- Screwed to a robot's tool flange when no tool is fitted. The fitter drives its tip to a fixed point to teach and check positions.
- Flange: 25 mm bore, 6 mm deep, and four M6 threads, 11 mm deep, on a 40 mm circle.
- The tip must lie on the flange's axis.
- Screws go in from the front with a 5 mm hexagon key.
- Load: light touches by hand-guided moves.
- Fitted and removed often, in a dusty shop.
- Every robot gets one: 1,000 a year.

The tip is only as good as its centring, so spigot, disc and point are turned from one bar. A 24.96 mm spigot, 4 mm long, enters the bore with 0.04 mm of play and stays clear of its floor.

Aluminium is enough for light touches. If somebody drives the tip into a fixture, it gives before the flange does.

The disc is 78 mm across and 10 mm thick. Its four screw heads are sunk 6 mm, so they lie flush and catch nothing. A 12 mm long screw then bites 8 mm of thread. The stem is 14 mm thick, which leaves 7.5 mm to the screw heads' recesses for the key. It tapers over its last 12 mm to a 2 mm tip, 40 mm ahead of the flange. The blunt end lasts longer than a needle point.

The model, in CadQuery:

```python
"""Pointer."""

import cadquery as cq

PLAY = 0.04
TOOL_BORE = 25
TOOL_PCD = 40
POINTER_DISC, POINTER_D, POINTER_LENGTH = (78, 10), 14, 40

spigot_r = (TOOL_BORE - PLAY) / 2
disc_r, disc_top = POINTER_DISC[0] / 2, POINTER_DISC[1]
c = 1

# (radius, height)
profile = [
    (0, -4),
    (spigot_r - c, -4),
    (spigot_r, -4 + c),
    (spigot_r, 0),
    (disc_r - c, 0),
    (disc_r, c),
    (disc_r, disc_top - c),
    (disc_r - c, disc_top),
    (POINTER_D / 2, disc_top),
    (POINTER_D / 2, POINTER_LENGTH - 12),
    (1, POINTER_LENGTH),
    (0, POINTER_LENGTH),
]

result = (
    cq.Workplane("XZ")
    .polyline(profile)
    .close()
    .revolve(360, (0, 0, 0), (0, 1, 0))
    # M6 screws
    .copyWorkplane(cq.Workplane("XY", origin=(0, 0, disc_top)))
    .polarArray(TOOL_PCD / 2, 45, 360, 4)
    .cboreHole(6.6, 11, 6)
)
```
